- In a braking resistor, thin slit grids hang between rods and need holding in the middle. This part does that on a steel stay 10 mm in diameter.
- Each grid is 1 mm thick with a 16 mm gap centred on the stay. Live strips at a 5 mm pitch turn back at both edges of the gap; the turns are 4 mm wide.
- Grids are 18 mm apart, face to face. One of these parts fills each space on each stay.
- The lowest two on a stay meet with no grid between them. The bottom one stands on a washer 24 mm across; above the top one lies a ring with a 16 mm bore, 18 mm high.
- Surface path from grid to stay: at least 12 mm.
- 1.9 kN clamps the column, at about 400 °C.
- 132,000 a year.

The part has to space, grip and insulate at once, at a heat that calls for ceramic. Steatite, dry pressed along the stay and fired, suits the number and needs a shape without undercuts.

- The block is 30 x 32 x 18 mm. It reaches 8 mm past each edge of the gap, over the 4 mm turns and the strips' ends.
- A 15.5 mm peg passes through the gap and keeps the legs apart.
- The peg is 13 mm long and enters a 16 mm socket in the next block. From grid to stay the surface path runs up the peg and over its end: about 14 mm.
- With a grid between, the peg stops 1 mm short of the socket floor, so the block faces clamp.
- The lowest pair lacks that 1 mm, so the peg may bear there. On its 65 mm² tip, 1.9 kN is 29 MPa of compression, which steatite takes.
- A 10.5 mm bore clears the stay, and 0.8 mm chamfers protect the edges.

The model, in FreeCAD:

```python
"""Separator. Fills the room between two grids and grips the inner turns of both legs."""

import FreeCAD as App
import Part
from FreeCAD import Vector

ROD_BORE = 10.5
RING_H = 18
RING_CHAMFER = 0.8
RING_BORE = 16
SEPARATOR_L, SEPARATOR_W, SEPARATOR_R = 30, 32, 3
PEG_D, PEG_H = 15.5, 13  # parts the legs and nests in the next separator: 14 of creepage to the stay


def edges_at(shape, z):
    """Edges whose centre lies at height z."""
    return [e for e in shape.Edges if abs(e.CenterOfMass.z - z) < 1e-4]


separator = Part.makeBox(SEPARATOR_L, SEPARATOR_W, RING_H, Vector(-SEPARATOR_L / 2, -SEPARATOR_W / 2, 0))
separator = separator.makeFillet(SEPARATOR_R, edges_at(separator, RING_H / 2))
separator = separator.cut(Part.makeCylinder(RING_BORE / 2, PEG_H))
separator = separator.makeChamfer(RING_CHAMFER, edges_at(separator, 0) + edges_at(separator, RING_H))

peg = Part.makeCylinder(PEG_D / 2, PEG_H, Vector(0, 0, RING_H))
peg = peg.makeChamfer(RING_CHAMFER, edges_at(peg, RING_H + PEG_H))
separator = separator.fuse(peg).removeSplitter()
separator = separator.cut(Part.makeCylinder(ROD_BORE / 2, RING_H + PEG_H))

result = separator
Part.show(result)
```
